- What it does: keeps grit, splash and fingers out of a floor robot's steering gears.
- Datum: the steering axis at the underside of the steering plate; x along the robot, y across, z up.
- Large gear: 220 across the tips, teeth from z -46 to -26.
- Pinion: 44 across the tips, centred at y 128.
- The gear's boss, 138 across, runs on down to z -54. There the turning fork's flat top begins, wider than the boss.
- The fork is already in place when the guard goes on.
- M5 threads in the steering plate at x ±54, y ±167.
- No working load beyond splash and small stones. It must come off for greasing.
- Wet surroundings. 300 robots a year.

Between teeth and fork there are only 8 mm, and the boss fills the middle. A closed pan could not go on after the fork, so the guard is split across the axis and the halves slide in from front and rear.

Painted 1.5 mm S235 is enough for splash. The floor lies 3.5 mm under the teeth and 3 mm above the fork. Its half-round cut-out, of 144 mm diameter, clears the boss by 3 mm.

The pan is 308 mm wide, so the pinion's tips clear the side by 2.5 mm. Only one side needs that width, but with both sides equal one part serves twice. The end wall clears the large gear by 2.5 mm.

A brim on each side takes one M5 screw in a 5.5 mm hole. The bent corners stay open, and 1 mm remains between the halves.

The notch at each corner is 4 mm square, just more than the 3.75 mm that the bends take up. The side walls run on to x 110 and the end wall to y ±150. That leaves a gap of 3.5 mm, as much as lies under the teeth. With a notch of 7 mm each corner would gape by 7.8 mm from floor to brim, and let in stones that can jam the teeth.

The model, in CadQuery:

```python
"""Gear guard. One of two like halves, which hangs under the steering plate and closes round the gear's boss."""

import cadquery as cq

GEAR_GUARD, GEAR_GUARD_SCREWS = (114, 154, 51), [(54, -167), (54, 167)]  # half length, half width, depth
CORNER_NOTCH = 4  # the bends take 3.75; a larger notch lets stones in
CLEAR = {3: 3.4, 4: 4.5, 5: 5.5, 6: 6.6, 8: 9, 10: 11}  # clearance holes
GEAR_BLANK_RADIUS = 138
SHEET = 1.5
INSIDE, OUTSIDE = 1.5 * SHEET, 2.5 * SHEET  # bend radii

x, y, deep = GEAR_GUARD

# floor, side walls and screw flanges
tray = (
    cq.Workplane("YZ")
    .workplane(offset=0.5)
    .polyline([
        (-y - 24, -SHEET), (-y, -SHEET), (-y, -deep), (y, -deep), (y, -SHEET), (y + 24, -SHEET),
        (y + 24, 0), (y - SHEET, 0), (y - SHEET, -deep + SHEET),
        (-y + SHEET, -deep + SHEET), (-y + SHEET, 0), (-y - 24, 0),
    ])
    .close()
    .extrude(x - CORNER_NOTCH - 0.5)
    .edges("|X").edges("not (<Z or >Z or <Y or >Y)").fillet(INSIDE)
    .edges("|X").edges("(<Z or >Z) exc (<Y or >Y)").fillet(OUTSIDE)
)

# end wall
end = (
    cq.Workplane("XZ")
    .polyline([
        (x - 20, -deep), (x, -deep), (x, -1),
        (x - SHEET, -1), (x - SHEET, -deep + SHEET), (x - 20, -deep + SHEET),
    ])
    .close()
    .extrude(y - CORNER_NOTCH, both=True)
    .edges("|Y").edges("not (<Z or >Z or <X or >X)").fillet(INSIDE)
    .edges("|Y").edges(">X and <Z").fillet(OUTSIDE)
)

boss_hole = cq.Workplane("XY", origin=(0, 0, -deep)).circle((GEAR_BLANK_RADIUS + 6) / 2).extrude(2)
screw_holes = (
    cq.Workplane("XY", origin=(0, 0, -2))
    .pushPoints(GEAR_GUARD_SCREWS)
    .circle(CLEAR[5] / 2)
    .extrude(2)
)

result = tray.union(end).cut(boss_hole).cut(screw_holes)
```
